Parallel links carry the brush deck of a floor cleaning robot, and a pivot is needed at each link's end.

- Counted from the inner face of the fixed ear: the ear fills 0 to 6 mm and has a reamed 10 mm hole. The link fills 7.3 to 13.3 mm and has a plastic bush of 10 mm bore, whose flange lies toward the ear.
- The link turns 9.6 degrees at each lift and must stay free.
- Inside the ear, 15 mm are free before the brush motor.
- Load: 2.2 kN across the joint, when the robot pushes the deck squarely against a low kerb with all its force.
- Wet with cleaner; must come apart with hand tools.
- 1,600 a year.

A headed pin with a clip goes in from outside and comes out the same way. I turn it from 303 stainless bar, which cuts freely and stands the wet.

The shank is 9.94 mm, a sliding fit in ear and bush. From head to clip groove it measures 13.7 mm: the joint's 13.3 mm and 0.4 mm of play, so that the clip never squeezes the link. The head is 15 mm across and 3 mm thick.

From the middle of the link to the middle of the ear are 7.3 mm. At 2.2 kN this bends the pin with 16 N m at most, or about 170 MPa, which 303 bears without yielding. The 8 mm groove lies beyond the ear, where no bending reaches it. The tip ends less than 4 mm inside the ear, and its chamfer finds the hole.

CAD program (FreeCAD, mm):

```python
"""Link pin. z = 0 is the underside of its head, 13.5 mm out from the ear's inner face; the shank runs toward -z, into the ear.

EAR_X is the ear's inner face, counted from the brush's axis.
"""

import FreeCAD as App
import Part
from FreeCAD import Vector

LINK_T = 6
EAR_X = 75
PIN_D = 10


def chamfered(profile):
    """Points (radius, z) of a profile whose corners may have a chamfer as a third value."""
    points = []
    for before, p, after in zip(profile[-1:] + profile, profile, profile[1:] + profile[:1]):
        corner = Vector(p[0], 0, p[1])
        if len(p) > 2:
            for q in (before, after):
                direction = (Vector(q[0], 0, q[1]) - corner).normalize()
                points.append(corner + direction * p[2])
        else:
            points.append(corner)
    return points


def turned(profile):
    points = chamfered(profile)
    face = Part.Face(Part.makePolygon(points + points[:1]))
    return face.revolve(Vector(0, 0, 0), Vector(0, 0, 1), 360)


def groove(d, z0, z1):
    return turned([(d / 2, z0), (d, z0), (d, z1), (d / 2, z1)])


LINK_X = EAR_X + LINK_T + 1.3  # the links' inner faces
PIN_PLAY = 0.2
PIN_GRIP = LINK_X + LINK_T - EAR_X + 2 * PIN_PLAY
PIN_PROFILE = [(0, -PIN_GRIP - 3.5), (PIN_D / 2 - 0.03, -PIN_GRIP - 3.5, 0.8), (PIN_D / 2 - 0.03, 0), (7.5, 0), (7.5, 3, 0.5), (0, 3)]
PIN_GROOVE = (8, -PIN_GRIP - 1.1, -PIN_GRIP)

result = turned(PIN_PROFILE).cut(groove(*PIN_GROOVE))
Part.show(result)
```
